This part turns a piston's 8 mm stroke into the equal radial stroke of three gripper jaws, and is also the piston rod. Heights are from the end that meets the piston.

- Piston: socket 7.2 mm across and 1.2 deep, held by an M4 screw that enters 6 to 7 mm.
- Bronze bush: 8 H7 bore, with a rubber X-ring that the rod must enter unharmed.
- Jaws at 120°: each has a T-slot at 45°, 8.4 wide and 2.8 deep, behind lips 2.5 thick with a 3.6 gap. The slot's floor passes through radius 15 at height 21.24.
- Way in: from above, through slots 8 mm wide that meet in a round opening 13.5 mm across.
- Room with the piston down: between heights 17.7 and 26.2, within radius 22.
- Load: 684 N up and 644 N down, at worst all on one jaw.
- Greased, open to shop air; 600 a year.

Rod and hooks slide under load, so the surface must be hard and the core tough: 16MnCr5, turned, milled on an indexer and case-hardened. Only the stem and the hooks' open backs are ground.

The hooks are 7.6 mm wide, which passes the 8 mm slots, and 2.65 mm thick, which leaves 0.15 mm of play. That lets their undersides run as hardened. The 3 mm web clears the lips by 0.3 mm a side. With the whole pull on one jaw, 644 / sin 45° = 911 N; over 3 × 3.8 mm of engaged web that is 80 MPa.

The stem is 7.95 mm, with a relief under the head for the grinding wheel. A 7.1 mm pilot centres the piston, and a cone 0.7 mm long leads the stem into the X-ring. The arms reach 29 mm across, and the top stands at 25.9 mm, 0.3 below the limit.

The part in FreeCAD (millimetres):

```python
"""Wedge. Origin at the stem's end; HEIGHT and the names in _Z are heights from the gripper's mounting face, 6.8 below it with the piston down."""

import math

import FreeCAD as App
import Part
from FreeCAD import Vector

ARMS = (90, 210, 330)
STROKE = 8  # of each jaw, and of the piston
LEAD = 0.3  # lead-in of seats and spigots
MOUTH = 0.2  # countersink of small holes
PITCH = {2: 0.4, 2.5: 0.45, 3: 0.5, 4: 0.7, 5: 0.8}  # ISO metric coarse
DRILL_POINT = 140
HEIGHT = 41
GUIDE_W = 14
GUIDE_Z = 28
GUIDE_PLAY = 0.08  # of the jaws in the housing's guides, whose hard coat takes 0.03 of it
BOTTOM_Z, ROOF_T = 5.5, 5  # top of the rear cover, and the wall over the bore
PISTON_T = 5
END_GAP = 0.5
HUB_H = 2
PISTON_Z, PISTON_H = BOTTOM_Z + END_GAP - HUB_H, HUB_H + PISTON_T
ROOF_Z = BOTTOM_Z + PISTON_T + 2 * END_GAP + STROKE
CHAMBER_Z = ROOF_Z + ROOF_T
MAGNET_T = 3
CUP_Z = PISTON_Z + PISTON_H - MAGNET_T
PISTON_SCREW = 4
ROD_BORE = 8
RAMP_ANGLE, RAMP_R = 45, 15  # the jaw's ramp meets its underside at RAMP_R
SLOT_T = 2.8
LIP_T = 2.5
HOOK_W, WEB_W, HOOK_PLAY, LIP_CLEAR = 7.6, 3, 0.15, 0.3  # the play lets slot and hook run as hardened
WEDGE_D, WEDGE_BLEND, WEDGE_CLEAR = 29, 3.2, 0.3
STEM_D, STEM_RELIEF_D, STEM_RELIEF_W = ROD_BORE - 0.05, 7.6, 0.8
STEM_LEAD = 0.7  # a cone leads the stem into the rod seal
SOCKET_D, SOCKET_DEPTH = 7.2, 1.2
PILOT_D, PILOT_L = SOCKET_D - 0.1, SOCKET_DEPTH - 0.1
STEM_Z = CUP_Z - SOCKET_DEPTH
STEM_L = CHAMBER_Z + WEDGE_CLEAR - STEM_Z
WEDGE_H = HEIGHT - WEDGE_CLEAR - STROKE - STEM_Z
STEM_THREAD_DEPTH = 8
JAW_Z = GUIDE_Z + GUIDE_PLAY / 2
JAW_W = GUIDE_W - GUIDE_PLAY


def ramp(x, z):
    """The plane of a ramp through (x, 0, z); it looks inward and down, and its x runs across the jaw."""
    across = Vector(0, 1, 0)
    normal = Vector(-math.cos(math.radians(RAMP_ANGLE)), 0, -math.sin(math.radians(RAMP_ANGLE)))
    return App.Placement(Vector(x, 0, z), App.Rotation(across, normal.cross(across), normal, "ZXY"))


def tap_drill(thread):
    return round(thread - PITCH[thread], 2)


def drill_depth(thread, depth):
    """The tap drill runs on past the thread, for the tap's lead."""
    return depth + 1.6 * PITCH[thread]


def point_length(d):
    return d / 2 / math.tan(math.radians(DRILL_POINT / 2))


def turned(*profile):
    """A body of revolution about z, from (radius, height) points."""
    points = [Vector(r, 0, z) for r, z in profile]
    face = Part.Face(Part.makePolygon(points + points[:1]))
    return face.revolve(Vector(0, 0, 0), Vector(0, 0, 1), 360)


def tapped_hole(thread, depth):
    r, core, end = thread / 2, tap_drill(thread) / 2, drill_depth(thread, depth)
    return turned((0, 0), (r + MOUTH, 0), (r, -MOUTH), (r, -depth), (core, -depth), (core, -end),
                  (0, -end - point_length(2 * core)))


# Three arms, with a lead-in all round their underside
head_h = WEDGE_H - STEM_L
bar = Part.makeBox(WEDGE_D, HOOK_W, head_h, Vector(0, -HOOK_W / 2, STEM_L))
bars = [bar.rotated(Vector(0, 0, 0), Vector(0, 0, 1), arm) for arm in ARMS]
wedge = bars[0].multiFuse(bars[1:]).removeSplitter()
root = HOOK_W / 2 / math.sin(math.radians(60))  # distance of the inner corners from the axis
roots = [e for e in wedge.Edges
         if e.BoundBox.ZLength > head_h / 2
         and abs(math.hypot(e.CenterOfMass.x, e.CenterOfMass.y) - root) < 1e-4]
wedge = wedge.makeFillet(WEDGE_BLEND, roots)
wedge = wedge.common(Part.makeCylinder(WEDGE_D / 2, head_h, Vector(0, 0, STEM_L)))
wedge = wedge.makeChamfer(LEAD, [e for e in wedge.Edges if abs(e.CenterOfMass.z - STEM_L) < 1e-4])

# Stem: the piston rod, with a pilot for the piston and a grinding relief under the head
r, pilot, relief = STEM_D / 2, PILOT_D / 2, STEM_RELIEF_D / 2
stem = turned((0, 0), (pilot - MOUTH, 0), (pilot, MOUTH), (pilot, PILOT_L), (r, PILOT_L + STEM_LEAD),
              (r, STEM_L - STEM_RELIEF_W), (relief, STEM_L - STEM_RELIEF_W / 2), (relief, STEM_L), (0, STEM_L))
wedge = wedge.fuse(stem).removeSplitter()
hole = tapped_hole(PISTON_SCREW, STEM_THREAD_DEPTH)
wedge = wedge.cut(hole.rotated(Vector(0, 0, 0), Vector(1, 0, 0), 180))

# Each arm is cut to a slanted T-hook
slot_w = (JAW_W - WEB_W) / 2
slot_h = HOOK_PLAY / 2 + LIP_T + LIP_CLEAR
slot_z = SLOT_T - HOOK_PLAY / 2
cutters = [
    Part.makeBox(2 * HOOK_W, WEDGE_D, HOOK_W, Vector(-HOOK_W, -WEDGE_D / 2, HOOK_PLAY / 2 - HOOK_W)),
    Part.makeBox(slot_w, WEDGE_D, slot_h, Vector(-JAW_W / 2, -WEDGE_D / 2, slot_z)),
    Part.makeBox(slot_w, WEDGE_D, slot_h, Vector(WEB_W / 2, -WEDGE_D / 2, slot_z)),
]
for arm in ARMS:
    turn = App.Placement(Vector(0, 0, 0), App.Rotation(Vector(0, 0, 1), arm))
    slope = turn * ramp(RAMP_R, JAW_Z - STEM_Z)
    for cutter in cutters:
        wedge = wedge.cut(cutter.transformed(slope.toMatrix()))

result = wedge.removeSplitter()
Part.show(result)
```
